- The thigh bar of a powered leg brace, from hip drive to knee drive; two a year.
- Datum: hip axis, measured downward. The knee axis is at 430 mm, adjustable by 22 each way.
- Hip seat: M5 screws at 89 and 109 mm; the bar shifts 8 mm each way here.
- Knee seat: M5 screws 96 and 116 mm above the knee axis; 14 mm each way.
- Both seats are channels 40.2 mm wide and 16.2 deep. Their cross teeth stand 0.8 mm high on the channel's floor, have 2 mm pitch and 45 degree flanks, and run 6 mm past the screws. They must stay covered at every setting.
- A cuff carrier, 64 mm high, sits at 185 mm and a spring anchor, 38 mm high, from 258 mm. Both use M5 screws, and the anchor must be movable along the bar.
- Bending: 95 N m about the hip axis.

Two fittings need a place between the seats, and one must slide, so a bar with a slot along its whole length beats one with drilled holes. A stock 40 x 16 mm extrusion in 6063-T6 with an 8 mm slot takes M5 slot nuts anywhere and fills the channels.

The flanks beside the slot are solid, 10 mm each. With the grooves taken off, the section modulus is about 3,760 mm³, so 95 N m gives 25 MPa, far below yield.

The bar is sawn to 281 mm. At the longest setting each end still reaches 1 mm past the last tooth of its seat.

Cross grooves 0.8 mm deep are milled into the slotted face: 24 at the hip end and 30 at the knee end, where the travel is longer. Length is then set in whole 2 mm steps and can't creep under load.

CAD program (build123d, mm):

```python
"""Thigh profile. The origin is at its upper end, 74 mm below the hip axis at the middle setting; z runs down the bar, and the slotted face looks to +y."""

import math
from build123d import *

LINK = 430
THIGH_TRAVEL = 22
TOOTH_PITCH, TOOTH_H, TOOTH_GAP = 2, 0.8, 0.2  # flanks at 45 degrees, each row milled in one set-up to 0.02 in pitch; the tips stay clear
TOOTH_RUN = 6
BAR_W = 40
INNER = -10
BAR_FACE = 6
ADAPTER_SCREWS = (89, 109)
SOCKET_TRAVEL = 8  # the bar moves so far each way in the hip seat, and the rest of its travel in the knee seat
SLOT_W, SLOT_LIP, SLOT_ROOM, SLOT_DEPTH, PROFILE_R = 8, 4.5, 20, 12.25, 3
BRACKET_SCREWS = (96, 116)
LINK_START = ADAPTER_SCREWS[0] - TOOTH_RUN - SOCKET_TRAVEL - 1
PROFILE_END = BRACKET_SCREWS[0] - TOOTH_RUN - (THIGH_TRAVEL - SOCKET_TRAVEL) - 1
PROFILE_L = LINK - LINK_START - PROFILE_END


def outline(points, plane=Plane.XY):
    with BuildSketch(plane) as sketch:
        with BuildLine():
            Polyline(*points, close=True)
        make_face()
    return sketch.sketch


def panel(x, y, plane, radius=0):
    """A rectangle between two x and two y."""
    with BuildSketch(plane) as sketch:
        with Locations((sum(x) / 2, sum(y) / 2)):
            size = abs(x[1] - x[0]), abs(y[1] - y[0])
            RectangleRounded(*size, radius) if radius else Rectangle(*size)
    return sketch.sketch


def about(width):
    return (-width / 2, width / 2)


def tooth_places(screws, travel=0):
    """Middles of the teeth round two screws; a link has more grooves than its seat has teeth, by its travel each way."""
    first, last = min(screws) - TOOTH_RUN - travel, max(screws) + TOOTH_RUN + travel
    return [first + (k + 0.5) * TOOTH_PITCH for k in range(round((last - first) / TOOTH_PITCH))]


def serration(places, floor, height, plane=Plane.YZ):
    """Section of a row of teeth on a floor; a negative height points them down."""
    half, back = TOOTH_PITCH / 2, floor - math.copysign(1, height)
    flanks = [(-half, 0), (abs(height) - half, height), (half - abs(height), height), (half, 0)]
    points = list(dict.fromkeys((place + along, floor + rise) for place in sorted(places) for along, rise in flanks))
    return outline([*points, (points[-1][0], back), (points[0][0], back)], plane)


SEAT_FLOOR, GROOVE_H = BAR_FACE + TOOTH_GAP, TOOTH_H + TOOTH_GAP  # a link's grooves count from the floor of its seat


def profile_section():
    """Slotted profile 40 x 16, slot 8."""
    lip, floor = BAR_FACE - SLOT_LIP, BAR_FACE - SLOT_DEPTH
    half = [(SLOT_W / 2, BAR_FACE), (SLOT_W / 2, lip), (SLOT_ROOM / 2, lip), (SLOT_ROOM / 2, lip - 3.5), (SLOT_W / 2 + 1.5, floor)]
    with BuildSketch() as section:
        add(panel(about(BAR_W), (INNER, BAR_FACE), Plane.XY, PROFILE_R))
        add(outline(half + [(-x, y) for x, y in half[::-1]]), mode=Mode.SUBTRACT)
        fillet(section.vertices().filter_by(lambda v: abs(v.X) < SLOT_ROOM / 2 + 0.1), 0.6)
    return section.sketch


PROFILE_GROOVES = ([y - LINK_START for y in tooth_places(ADAPTER_SCREWS, SOCKET_TRAVEL)],
                   [LINK - LINK_START - y for y in tooth_places(BRACKET_SCREWS, THIGH_TRAVEL - SOCKET_TRAVEL)])

with BuildPart() as profile:
    extrude(profile_section(), PROFILE_L, dir=(0, 0, 1))
    for grooves in PROFILE_GROOVES:
        extrude(serration(grooves, SEAT_FLOOR, -GROOVE_H, Plane.ZY), BAR_W, both=True, mode=Mode.SUBTRACT)

result = profile.part
```
